A satellite antenna of 75 g stands on a 10 mm tube in front of a drone's plastic canopy, and this part holds the tube's lower end. The canopy wall is 1.9 mm thick and leans back 3 degrees toward the top; taking the centre of its 7 mm cable hole as datum, two 4 mm screw holes lie 19 mm to either side for 3.5 x 13 tapping screws driven from inside, and the upright tube's axis is 24 mm in front of the wall, with its lower end 10 mm above the datum. The antenna's 3 mm lead comes down inside the tube, whose bore is 7 mm, and has to reach the cable hole under cover; 150 are needed a year, for use in sun and rain.

At 150 a year, with a sloping back and an inner channel that turns a corner, printing in PA12 needs no tool and makes the piece in one.

The body is 58 mm wide and 24 mm high, with 12 mm rounded front corners. Its back has the wall's 3 degree slope, so the tube stands upright when the screws pull the foot flat. Two 2.8 mm pilot holes, 14 mm deep, take the 11 mm of screw that comes through the wall.

An 18 mm boss rises 16 mm above the body. Its 10.3 mm socket grips 14 mm of tube with adhesive, inside a wall of 3.85 mm. The tube rests on a step, below which a 7 mm bore carries on into a slot 7 mm wide and 14 mm high that opens at the back, over the cable hole. The lead is never exposed.

CAD program (FreeCAD, mm):

```python
"""Mast foot. Its origin is the drone's centre, with Z up and -Y to the front.

The brief's datum, the cable hole's centre on the wall's outer face, is at (0, -322.2, 52).
The skirt is the canopy's sloping wall, on which the foot's back lies.
"""

import math
import FreeCAD as App
import Part
from FreeCAD import Vector

CANOPY_HALF = 321
CANOPY_EAVE = 75
CANOPY_DRAFT = 3
MAST_Y = -346
MAST_D = 10
MAST_FOOT = (58, 36, 24)
MAST_FOOT_Z = 36
MAST_SCREW = (19, 52)


def block(x, y, z):
    """A box between the given limits."""
    return Part.makeBox(x[1] - x[0], y[1] - y[0], z[1] - z[0], Vector(x[0], y[0], z[0]))


def skirt(z):
    """How far the canopy's skirt stands from the centre at a height."""
    return CANOPY_HALF + (CANOPY_EAVE - z) * math.tan(math.radians(CANOPY_DRAFT))


MAST_Z0 = MAST_FOOT_Z + MAST_FOOT[2] - 6

w, deep, h = MAST_FOOT
front = -CANOPY_HALF - deep
top = MAST_FOOT_Z + h

side = Part.makePolygon([
    Vector(-w / 2, front, MAST_FOOT_Z),
    Vector(-w / 2, -skirt(MAST_FOOT_Z), MAST_FOOT_Z),
    Vector(-w / 2, -skirt(top), top),
    Vector(-w / 2, front, top),
    Vector(-w / 2, front, MAST_FOOT_Z),
])
foot = Part.Face(side).extrude(Vector(w, 0, 0))

# The two upright edges at the front
corners = [
    e for e in foot.Edges
    if abs(e.CenterOfMass.y - front) < 0.01 and abs(e.CenterOfMass.z - (MAST_FOOT_Z + h / 2)) < 0.01
]
foot = foot.makeFillet(12, corners)

boss = Part.makeCylinder((MAST_D + 8) / 2, 16, Vector(0, MAST_Y, top))
foot = foot.fuse(boss).removeSplitter()

# Screw holes, square to the skirt
draft = math.radians(CANOPY_DRAFT)
out = Vector(0, -math.cos(draft), math.sin(draft))
for s in (1, -1):
    at = Vector(s * MAST_SCREW[0], -skirt(MAST_SCREW[1]), MAST_SCREW[1])
    foot = foot.cut(Part.makeCylinder(2.8 / 2, 15, at - out, out))

# Mast socket and the cable's way from it to the back
foot = foot.cut(Part.makeCylinder((MAST_D + 0.3) / 2, 20, Vector(0, MAST_Y, MAST_Z0 + 8)))
foot = foot.cut(Part.makeCylinder(7 / 2, 30, Vector(0, MAST_Y, MAST_FOOT_Z + 8)))
foot = foot.cut(block((-7 / 2, 7 / 2), (MAST_Y, -CANOPY_HALF + 5), (MAST_FOOT_Z + 8, top - 2)))

result = foot.removeSplitter()
Part.show(result)
```
